- Magnetic core of a hoist motor with two separate three-phase windings, 4-pole for lifting and 16-pole for creeping. 400 V, 50 Hz, 1.5 kW.
- Datum: motor axis and the core's front face.
- Frame: aluminium, bored to 150 mm, with a stop for the core's rear face. It heats up with the motor and loosens.
- Frame pin: 4 mm across, on the left side, 12 mm behind the front face; its tip is 73.2 mm from the axis. The core must not turn under the starting torque, 13 N m or more.
- Rotor: 87.4 mm across and 95 mm long, level with the core at both ends.
- Each slot holds 42 wires of 0.63 mm and, nearer the rotor, 126 of 0.5 mm, all laid in from the bore, with paper insulation.
- 3,000 a year.

The slot count has to suit both windings. With three phases, 48 slots give 48 / (3 × 16) = 1 slot per pole and phase for creeping and 4 for lifting.

The flux alternates at 50 Hz, so the core is a stack of 0.5 mm electrical sheets, 95 mm long like the rotor, stamped and interlocked. The slots widen from 3.4 to 6.0 mm, which keeps the teeth 2.5 mm wide all the way and gives about 93 mm² for wire and paper. Each opens to the bore through a 2 mm gap, wide enough for the wires.

Behind the slots 10 mm of yoke remains, or 8 mm at the keyway. A 4-pole field gathers the flux of 12 teeth and splits it two ways: 12 × 2.5 × 0.64 / 2 = 9.6 mm, so yoke and teeth work equally hard, except at the keyway: there the 8 mm works 9.6 / 8 = 1.2 times as hard, over the keyway's width of 4.3 mm.

The 88 mm bore leaves an air gap of 0.3 mm. Bore and outside are ground in one holding to keep it even. The outside is 150.09 mm for a shrink fit, and a keyway 4.3 mm wide takes the pin when the frame is hot.

The part in CadQuery (millimetres):

```python
"""Stator core. Z runs forward along the motor's axis, with the core's front face at Z = -92; left is -X."""

from math import pi
import cadquery as cq

STATOR_D = 150
STATOR_SHRINK = 0.09
STATOR_BORE = 88
CORE_FRONT = -92
CORE_BACK = -187
SLOTS = 48
TOOTH_W, SLOT_RADII = 2.5, (45.2, 59.2, 65)  # the slots at the bore, between the windings and at the yoke
CORE_KEYWAY = (4.3, 2)


def slot_side(radius):
    """A point on a stator slot's side."""
    return radius, pi * radius / SLOTS - TOOTH_W / 2


length = CORE_FRONT - CORE_BACK
width, depth = CORE_KEYWAY
inner, narrow = slot_side(SLOT_RADII[0])
outer, wide = slot_side(SLOT_RADII[2])
mouth = STATOR_BORE / 2 - 2

core = (
    cq.Workplane("XY", origin=(0, 0, CORE_BACK))
    .circle((STATOR_D + STATOR_SHRINK) / 2)
    .circle(STATOR_BORE / 2)
    .extrude(length)
)

slot = (
    cq.Workplane("XY", origin=(0, 0, CORE_BACK))
    .polyline([
        (mouth, -1), (inner, -1), (inner, -narrow), (outer, -wide),
        (outer, wide), (inner, narrow), (inner, 1), (mouth, 1),
    ])
    .close()
    .extrude(length)
    .val()
)
slots = cq.Workplane("XY").polarArray(0, 0, 360, SLOTS).eachpoint(lambda loc: slot.moved(loc))

keyway = (
    cq.Workplane("XY", origin=(depth - STATOR_D / 2, 0, CORE_BACK))
    .box(STATOR_D / 2 + depth, width, length, centered=(False, True, False))
    .translate((-STATOR_D / 2 - depth, 0, 0))
    .edges("|Z")
    .fillet(0.2)
)

result = core.cut(slots).cut(keyway)
```
